- Central shell of a micro servo: holds motor, position sensor and idler pin, with gears above and electronics below.
- Datum: x from the output axis towards the motor, z up from the lower seam. The upper seam is at z 11.2.
- Both covers: outline 23.2 x 12.2 mm, x -6.0 to 17.2. Four 1.0 mm screws pass through at x -4.6 and 15.8, y ±4.7.
- Motor: x 11.6, can 8 (along x) x 10 mm, top face at z 10.3, boss 4.0 x 0.4 mm. Stall torque 1 mN·m.
- Sensor: x 0, body 8.6 x 9.0 mm with the two corners away from the motor cut by 2.4 mm, top at z 9.9, bush 3.6 mm. Two hooks 2.4 mm wide, 9.0 mm over their shanks and 9.7 mm over their barbs, latch on a face at z 11.3.
- Idler pin: 1.0 mm, x 6.0, foot at z 9.4. The first gear (radius 4.8 mm) rests round it at z 11.55.
- Lead: 3.3 x 1.1 mm, leaves under the lower seam at x -6.
- -10 to 50 °C; 200,000 a year.

Motor and sensor come in from below and gears from above, so the shell is a sleeve with a deck across it. ABS, injection moulded and cored from both ends, forms it without slides.

The deck's top is at z 11.3, where the hooks latch. That makes it 1.0 mm thick between the motor and the first wheel. Over the rest of the motor it is 1.5 mm thick.

Bores set the gear centres, so each seat locates its part closely. Eight crush ribs centre the sensor's bush and six grip the pin, 2.15 mm deep in a 2.8 mm boss that also carries the first gear. The motor's boss has 0.03 mm of play. A bulkhead and a rib bear on the can's flats and take its torque.

The deck is relieved 0.15 mm over the sensor, so the barbs can pass their windows before they drop back onto the deck.

A 0.6 mm rim locates the top cover. The screw holes narrow to 1.15 mm at mid-height, where two core pins meet.

CAD program (build123d, mm):

```python
"""Middle case. Sleeve with the gear deck, the motor's pocket and the potentiometer's seat.

Here X runs from the case's lead end, with the output axis at 6.0, and Z from the servo's bottom, with the lower seam at 5.3.
"""

import math
from build123d import *

CASE_L = 23.2
CASE_W = 12.2
WALL = 1.0
DRAFT = 0.5
CORNER_R, EDGE_R, INNER_R = 0.6, 0.5, 0.3
SEAM_Z = 5.3
EAR_Z = 16.5
LOBE_R = 3.1
COLLAR_W, COLLAR_ROOT_W, COLLAR_L, COLLAR_T = 4.7, 5.6, 1.0, 0.9
DECK_Z, DECK_T, MOTOR_DECK_T = 16.6, 1.4, 1.0  # the deck is thinner between the motor and the first wheel
SPIGOT_H, SPIGOT_T, SPIGOT_PLAY = 0.6, 0.8, 0.05  # the deck's rim, which sets the cover's bearings over the deck's
LIP_T, LIP_H, LIP_PLAY = 0.5, 0.4, 0.1  # stepped lip of the lower seam
POST = 2.7
MIDDLE_POST = 3.05
LOWER_WALL, BULKHEAD_T, RIB = 1.1, 1.3, 0.9
LEAD_IN = 0.3
UNDER_DECK_Z = DECK_Z - DECK_T
SCREW_INSET = 1.4
CLEAR_D = 1.15
WAIST_Z = (SEAM_Z + EAR_Z) / 2  # the screws' ways through the middle case are narrowest here, where two core pins meet
SCREWS = [(x, side * (CASE_W / 2 - SCREW_INSET)) for x in (SCREW_INSET, CASE_L - SCREW_INSET) for side in (-1, 1)]
CORNERS = [(x, side * CASE_W / 2) for x in (0, CASE_L) for side in (-1, 1)]
STAGE_1 = dict(module=0.2, pinion=9, wheel=47, shift=0.5, tips=(0.9, 1.2), backlash=0.03, swell=0.2)
STAGE_4 = dict(module=0.4, pinion=7, wheel=23, shift=0.35, tips=(0.95, 0.9), backlash=0.04)
OUTPUT_X = 6.0
IDLER_X = OUTPUT_X + STAGE_4["module"] * (STAGE_4["pinion"] + STAGE_4["wheel"]) / 2
MOTOR_X = IDLER_X + STAGE_1["module"] * (STAGE_1["pinion"] + STAGE_1["wheel"]) / 2
DECK_GAP, WHEEL_GAP, SPARE = 0.25, 0.35, 0.25  # a wheel stays clear of the next with all end play taken up and its rim rocking
CRUSH = 0.09
FIRST_FACE = 0.8
SECOND_FACE = 0.9
THIRD_FACE = 1.9
FIRST_Z = DECK_Z + DECK_GAP
SECOND_Z = FIRST_Z + FIRST_FACE + WHEEL_GAP
THIRD_Z = SECOND_Z + SECOND_FACE + WHEEL_GAP
OUTPUT_Z = THIRD_Z + THIRD_FACE + WHEEL_GAP
PIN_D = 1.0
PIN_Z = 14.7
PIN_GRIP = 0.03
PIN_BOSS_D = 2.8
WHEEL_ROOMS = [(OUTPUT_X, 5.25, THIRD_Z + SPARE), (IDLER_X, 5.2, OUTPUT_Z)]  # in the cover's walls and the deck's rim: axis, radius, top
MOTOR_D = 10.0
MOTOR_FLATS = 8.0
MOTOR_BOSS_D = 4.0
BOSS_PLAY = 0.03
MOTOR_TOP_Z = DECK_Z - MOTOR_DECK_T
POT_L = 8.6
POT_W = 9.0
POT_CORNER = 2.4
POT_BUSH_D = 3.6
HOOK_W = 2.4
HOOK_T = 0.6
HOOK_SLIT = 0.45
SNAP_ROOM = 0.15  # between the body and the deck, so that the barbs always pass the deck and latch
RELIEF_Z = UNDER_DECK_Z + SNAP_ROOM
SEAT_PLAY = 0.05
UP = (Align.CENTER, Align.CENTER, Align.MIN)
DOWN = (Align.CENTER, Align.CENTER, Align.MAX)
SLOPE = math.tan(math.radians(DRAFT))


def level(z):
    return Plane.XY.offset(z)


def case_plan(z, inset=0.0, corner=CORNER_R, posts=0.0):
    """The case's outline at height z, set in by inset, less a post of that size in each corner."""
    with BuildSketch(level(z)) as plan:
        with Locations((CASE_L / 2, 0)):
            RectangleRounded(CASE_L - 2 * inset, CASE_W - 2 * inset, corner)
        if posts:
            with Locations(*CORNERS):
                RectangleRounded(2 * posts, 2 * posts, posts - SCREW_INSET, mode=Mode.SUBTRACT)
    return plan.sketch


def lip_plan(play=0.0):
    """Outside of the lower seam's lip, along both sides and the far end."""
    with BuildSketch(level(SEAM_Z)) as plan:
        add(case_plan(0, LOWER_WALL - LIP_T - play, posts=MIDDLE_POST + LIP_PLAY - play))
        Rectangle(2 * (MIDDLE_POST + LIP_PLAY - play), CASE_W, mode=Mode.SUBTRACT)
    return plan.sketch


def collar_plan():
    """The collar round the lead, which widens into the end wall."""
    with BuildSketch(level(SEAM_Z)) as plan:
        Polygon((-COLLAR_L, COLLAR_W / 2), (-COLLAR_L, -COLLAR_W / 2), (0.1, -COLLAR_ROOT_W / 2), (0.1, COLLAR_ROOT_W / 2), align=None)
    return plan.sketch


def drafted(plan, depth, end_radius=0.0):
    """A plan extruded along Z, up or down, narrowing by the draft, its far edges rounded."""
    z, pull = plan.bounding_box().min.Z, (0, 0, math.copysign(1, depth))
    with BuildPart() as prism:
        extrude(plan, abs(depth), dir=pull)
        sides = prism.faces().filter_by(lambda f: abs(f.normal_at().Z) < 0.01)
        draft(sides, Plane((0, 0, z), z_dir=pull), DRAFT)
        if end_radius:
            fillet(edges_at(prism.part, z + depth), end_radius)
    return prism.part


def motor_plan(z, play=0.0, x=0.0):
    """The flat-sided outline of the motor's can."""
    with BuildSketch(level(z)) as plan:
        with Locations((x, 0)):
            Circle(MOTOR_D / 2 + play)
            Rectangle(MOTOR_FLATS + 2 * play, 2 * MOTOR_D, mode=Mode.INTERSECT)
    return plan.sketch


def pot_plan(z, play=0.0, x=0.0):
    """The outline of the potentiometer's body, with two corners cut to clear the posts."""
    with BuildSketch(level(z)) as plan:
        with Locations((x, 0)):
            Rectangle(POT_L + 2 * play, POT_W + 2 * play)
        chamfer(plan.vertices().group_by(Axis.X)[0], POT_CORNER)
    return plan.sketch


def crush_plan(z, x, d, tight, ribs, rib_r):
    """A seat for a round of diameter d: a bore just clear of it, with narrow ribs that stand in and yield to it."""
    with BuildSketch(level(z)) as plan:
        with Locations((x, 0)):
            Circle((d + SEAT_PLAY) / 2)
            with PolarLocations((d - tight) / 2 + rib_r, ribs):
                Circle(rib_r, mode=Mode.SUBTRACT)
    return plan.sketch


def window_plan(z, wider=0.0):
    """The deck's two windows for the potentiometer's hooks, with room for them to bend inward."""
    across = HOOK_T + HOOK_SLIT + SEAT_PLAY
    with BuildSketch(level(z)) as plan:
        with Locations(*[(OUTPUT_X, side * (POT_W / 2 + SEAT_PLAY - across / 2)) for side in (-1, 1)]):
            Rectangle(HOOK_W + 2 * SEAT_PLAY + 2 * wider, across + 2 * wider)
    return plan.sketch


def edges_at(part, z):
    return part.edges().filter_by(lambda e: abs(e.bounding_box().min.Z - z) < 1e-3 and abs(e.bounding_box().max.Z - z) < 1e-3)


bulkhead_h, pin_depth, pocket_h = 5.5, FIRST_Z - PIN_Z, MOTOR_TOP_Z - SEAM_Z
spigot, rim_gap = WALL + SPIGOT_PLAY, (OUTPUT_X - HOOK_W / 2 - 2 * SPARE, IDLER_X + LOBE_R)
with BuildPart() as case:
    add(drafted(case_plan(SEAM_Z), EAR_Z - SEAM_Z))
    # Upper bar of the lead's collar
    extrude(collar_plan(), COLLAR_T, dir=(0, 0, 1))
    fillet(edges_at(case.part, SEAM_Z + COLLAR_T).sort_by(Axis.X)[0], EDGE_R)
    # Deck and its rim, which is the spigot of the top cover and is open beside the hooks and the first wheel
    extrude(case_plan(EAR_Z, spigot, posts=POST + SPIGOT_PLAY), SPIGOT_H)
    chamfer(edges_at(case.part, EAR_Z + SPIGOT_H), LEAD_IN / 2)
    with BuildSketch(level(DECK_Z)):
        add(case_plan(0, spigot + SPIGOT_T, posts=POST + SPIGOT_PLAY + SPIGOT_T))
        with Locations((rim_gap[0], 0)):
            Rectangle(rim_gap[1] - rim_gap[0], CASE_W, align=(Align.MIN, Align.CENTER))
        with Locations((rim_gap[1], 0)):
            Rectangle(CASE_L, CASE_W, align=(Align.MIN, Align.CENTER), mode=Mode.SUBTRACT)  # over the motor the deck is as high as the rim
        with Locations((IDLER_X, 0)):
            Circle(WHEEL_ROOMS[1][1])
    extrude(amount=SPIGOT_H, mode=Mode.SUBTRACT)
    # Room under the deck, and the rebate of the lower seam
    add(drafted(case_plan(SEAM_Z, LOWER_WALL, posts=MIDDLE_POST), UNDER_DECK_Z - SEAM_Z, INNER_R), mode=Mode.SUBTRACT)
    extrude(lip_plan(LIP_PLAY), LIP_H + 1.5 * LIP_PLAY, mode=Mode.SUBTRACT)
    # Bulkhead and end rib, with lead-ins, on the motor's flats
    for side, width in ((-1, CASE_W - WALL), (1, RIB)):
        with BuildPart(mode=Mode.PRIVATE) as rib:
            with BuildSketch(level(UNDER_DECK_Z), mode=Mode.PRIVATE) as plan:
                with Locations((MOTOR_X + side * (MOTOR_FLATS + SEAT_PLAY + BULKHEAD_T) / 2, 0)):
                    Rectangle(BULKHEAD_T, width)
            add(drafted(plan.sketch, -bulkhead_h))
            chamfer(edges_at(rib.part, UNDER_DECK_Z - bulkhead_h).sort_by(Axis.X, reverse=side < 0)[0], LEAD_IN)
        add(rib.part)
    add(drafted(motor_plan(SEAM_Z, SEAT_PLAY + pocket_h * SLOPE, MOTOR_X), pocket_h), mode=Mode.SUBTRACT)
    # Boss of the idler pin, through the deck
    with Locations((IDLER_X, 0, FIRST_Z)):
        Cylinder(PIN_BOSS_D / 2, pin_depth + RIB, align=DOWN)
        Cone((PIN_D - CRUSH) / 2, (PIN_D + LEAD_IN) / 2, LEAD_IN, align=DOWN, mode=Mode.SUBTRACT)
    extrude(crush_plan(FIRST_Z, IDLER_X, PIN_D, PIN_GRIP, ribs=6, rib_r=1.0), -pin_depth, mode=Mode.SUBTRACT)
    # Relief over the potentiometer's body, seat of its bush, and the windows that clock and catch its hooks
    extrude(pot_plan(UNDER_DECK_Z - INNER_R, 2 * SEAT_PLAY, OUTPUT_X), INNER_R + SNAP_ROOM, mode=Mode.SUBTRACT)
    extrude(crush_plan(UNDER_DECK_Z, OUTPUT_X, POT_BUSH_D, CRUSH, ribs=8, rib_r=0.45), DECK_T, mode=Mode.SUBTRACT)
    with Locations((OUTPUT_X, 0, RELIEF_Z)):
        Cone(POT_BUSH_D / 2 + LEAD_IN, (POT_BUSH_D - CRUSH) / 2, LEAD_IN, align=UP, mode=Mode.SUBTRACT)
    extrude(window_plan(UNDER_DECK_Z), DECK_T, mode=Mode.SUBTRACT)
    extrude(window_plan(RELIEF_Z, LEAD_IN), LEAD_IN, taper=45, mode=Mode.SUBTRACT)
    extrude(window_plan(RELIEF_Z, LEAD_IN), -SNAP_ROOM - INNER_R, mode=Mode.SUBTRACT)  # their mouths run out through the corner's round
    # Seat of the motor's boss
    with Locations((MOTOR_X, 0, MOTOR_TOP_Z)):
        Cylinder((MOTOR_BOSS_D + BOSS_PLAY) / 2, MOTOR_DECK_T + SPIGOT_H, align=UP, mode=Mode.SUBTRACT)
        Cone((MOTOR_BOSS_D + LEAD_IN) / 2, MOTOR_BOSS_D / 2, LEAD_IN / 2, align=UP, mode=Mode.SUBTRACT)
    # Ways of the case screws
    with Locations(*[(x, y, WAIST_Z) for x, y in SCREWS]):
        mouth = CLEAR_D / 2 + (EAR_Z - WAIST_Z) * SLOPE
        Cone(CLEAR_D / 2, mouth, EAR_Z - WAIST_Z, align=UP, mode=Mode.SUBTRACT)
        Cone(mouth, CLEAR_D / 2, WAIST_Z - SEAM_Z, align=DOWN, mode=Mode.SUBTRACT)

result = case.part
```
